Owners of a cleaning robot take out its dirt roller to clear off hair. At the roller's free end a loose part must close the suction chamber and carry the bearing.

From the roller's axis:
- The chamber is open below. It is 46 mm wide at 6.7 mm under the axis, its sides lean in 3° going up, and its roof is 21.6 mm above the axis with corners of 20.2 mm radius.
- A removable guard closes it from below, 11.2 mm under the axis.

Along the axis, outward from the part's inner face:
- bearing 3 × 7 × 3 mm, starting at 0;
- end of the 3 mm roller pin at 4;
- a rib of the guard from 2.3 to 3.9, reaching up to 6 mm under the axis, keeps the part in place;
- free room to 13.

The roller turns at 1,200 rpm and may press with 6 N when it jams. Dust, hair, damp. One per robot, 300,000 a year.

The part is a plug with a bearing in it. A 2 mm plate follows the chamber's outline with 0.2 mm of play at sides and roof: loose enough for fingers to draw it out, tight enough to keep most of the air and hair in. No screw or snap is needed, since the guard's rib stands just outside the plate.

The bearing is wider than the plate, so a 10.6 mm boss carries on outward to 5 mm. It stays above the rib by 0.7 mm. The bearing is pressed in from the inner face, to a shoulder at 3 mm. Behind it a 5.4 mm hole clears the inner ring and the pin, whose end stays inside the boss.

The 6 N load is slight, so ABS will do, moulded in a plain two-part tool. The gate is on the boss's end, because the plate's whole edge lies against other parts.

CAD program (CadQuery, mm):

```python
"""Roller end cap. Closes the chamber and carries the idle bearing; its z runs outboard"""

import math
import cadquery as cq

WALL = 1.8
DRAFT = 1
PRESS = 0.04  # interference of a press fit, on the diameter
ROLLER_D = 41
ROLLER_Z = ROLLER_D / 2 - 0.5  # the vanes wipe the floor by this much
HOUSING_Y = (-60.8, -11.2)
HOUSING_Z = 9
HOUSING_PARTING = 13.3
HOUSING_TOP = 43.4
WEDGE = 3  # degrees that the chamber's sides lean in, going up


def lean(height, angle=DRAFT):
    return abs(height) * math.tan(math.radians(angle))


def tunnel(depth, grow=0):
    """The roller's chamber seen from its end, centred on the roller's axis."""
    half = (HOUSING_Y[1] - HOUSING_Y[0]) / 2 + grow
    top, r = HOUSING_TOP + grow, 22 + grow
    waist = half - lean(top - HOUSING_PARTING, WEDGE)
    foot = half + lean(HOUSING_PARTING - HOUSING_Z, WEDGE)
    low, high = HOUSING_Z - ROLLER_Z, top - ROLLER_Z
    return (
        cq.Workplane("XY")
        .polyline([(-foot, low), (foot, low), (waist, high), (-waist, high)])
        .close()
        .extrude(depth)
        .edges("|Z and >Y")
        .fillet(r)
    )


boss = cq.Workplane("XY", origin=(0, 0, 2)).circle(10.6 / 2).extrude(3, taper=DRAFT)
seat = cq.Workplane("XY").circle((7 - PRESS) / 2).extrude(3)
bore = cq.Workplane("XY", origin=(0, 0, 3)).circle(5.4 / 2).extrude(2)

result = tunnel(2, -WALL - 0.2).union(boss).cut(seat).cut(bore)
```
